This is the telescoping end of an overhead arm that holds a torch on the far side of a workpiece, one per machine and 300 a year. It slides 100 mm along a 24 mm square bar and is clamped by an M6 wing screw from above; measured from that screw, the bar's end lies between 40 and 140 mm outward. On the front hangs a slide, 56 mm wide and centred at 135 mm, with M5 threads at 119 and 151 mm, 2 mm above the bar's axis; it brings 27 N up to 160 mm out, and about 3 N m of twist because the load hangs in front of the arm.

A channel over the bar carries the load by shape and leaves the underside open, so it can be milled from bar and spatter falls out. It has 0.1 mm of play each side, walls of 4.9 mm and a 5 mm top. The walls reach 11 mm below the bar's axis, so they resist the twist over most of the bar's height.

At full reach the bar ends 40 mm from the wing screw. The load tips the sleeve about that end, and the screw must hold 27 × 120 / 40 = 81 N, which is little for M6.

When pushed in, the bar's end passes the first slide screw at 119 mm. So the slide's M5 screws are countersunk from inside, flush with the channel. To get a driver to them, the rear wall is cut away from 99 mm outward.

A 36 × 9 mm window in the front shows the bar's end over part of the travel. The top also has a shallow groove and a 2 mm raised pad. 6061 keeps this overhanging piece light.

CAD program (FreeCAD, mm):

```python
"""Arm sleeve. A channel over the link, open behind the slide's screws; the origin lies under the reach screw, on the link's axis."""

import FreeCAD as App
import Part
from FreeCAD import Vector

UP = Vector(0, 0, 1)
BACK = Vector(0, 1, 0)
BOTH = (-1, 1)
SLIDE_W = 56
LIFT_MOUNT, LIFT_MOUNT_DROP = 16, 8
FAR_LIFT_X = 381
FAR_LIFT_Z = 215
ARM_Z = 205
ARM_H = 24
SLEEVE_W, SLEEVE_WEB, SLEEVE_DROP, SLEEVE_X, SLEEVE_PAD_X, SLEEVE_OPEN_X = 34, 5, 11, 235, 325, 345
REACH_SCREW_X = 246


def block(x0, x1, y0, y1, z0, z1):
    return Part.makeBox(x1 - x0, y1 - y0, z1 - z0, Vector(x0, y0, z0))


def slot(length, width, amount):
    """A slot along X, centred on the origin and extruded along Z."""
    r = width / 2
    s = length / 2 - r
    a, b, c, d = Vector(-s, -r, 0), Vector(s, -r, 0), Vector(s, r, 0), Vector(-s, r, 0)
    wire = Part.Wire([
        Part.LineSegment(a, b).toShape(),
        Part.Arc(b, Vector(s + r, 0, 0), c).toShape(),
        Part.LineSegment(c, d).toShape(),
        Part.Arc(d, Vector(-s - r, 0, 0), a).toShape(),
    ])
    return Part.Face(wire).extrude(Vector(0, 0, amount))


CLEARANCE = {3: 3.4, 4: 4.5, 5: 5.5, 6: 6.6, 8: 8.5}


def cleared(way, point, d, depth):
    """The cutter for a clearance hole at point of a face that looks along way."""
    return Part.makeCylinder(CLEARANCE[d] / 2, depth, point, way * -1)


def countersunk(way, point, d, depth):
    """For ISO 10642 heads."""
    sink = (2.24 * d - CLEARANCE[d]) / 2
    head = Part.makeCone(2.24 * d / 2, CLEARANCE[d] / 2, sink, point, way * -1)
    return head.fuse(cleared(way, point - way * sink, d, depth - sink))


start, pad, opening, end = (x - REACH_SCREW_X for x in (SLEEVE_X, SLEEVE_PAD_X, SLEEVE_OPEN_X, FAR_LIFT_X + SLIDE_W / 2))
top, inside = ARM_H / 2 + SLEEVE_WEB, ARM_H / 2 + 0.1

piece = block(start, end, -SLEEVE_W / 2, SLEEVE_W / 2, -SLEEVE_DROP, top)
piece = piece.fuse(block(pad, pad + 35, -SLEEVE_W / 2, SLEEVE_W / 2, top, top + 2)).removeSplitter()
piece = piece.cut(block(start, end, -inside, inside, -SLEEVE_DROP, ARM_H / 2))
piece = piece.cut(block(opening, end, 0, SLEEVE_W, -SLEEVE_DROP, ARM_H / 2)).removeSplitter()

piece = piece.cut(slot(pad - 16, 9, -1.5).translated(Vector(pad / 2 + 3, 0, top)))

# window on the link's end
window = slot(36, 9, SLEEVE_W).rotated(Vector(0, 0, 0), Vector(1, 0, 0), 90)
piece = piece.cut(window.translated(Vector(pad - 3, 0, 4)))

piece = piece.cut(cleared(UP, Vector(0, 0, top), 6, SLEEVE_WEB))
for s in BOTH:
    point = Vector(FAR_LIFT_X - REACH_SCREW_X + s * LIFT_MOUNT, -inside, FAR_LIFT_Z - LIFT_MOUNT_DROP - ARM_Z)
    piece = piece.cut(countersunk(BACK, point, 5, SLEEVE_W / 2 - inside))

result = piece.removeSplitter()
Part.show(result)
```
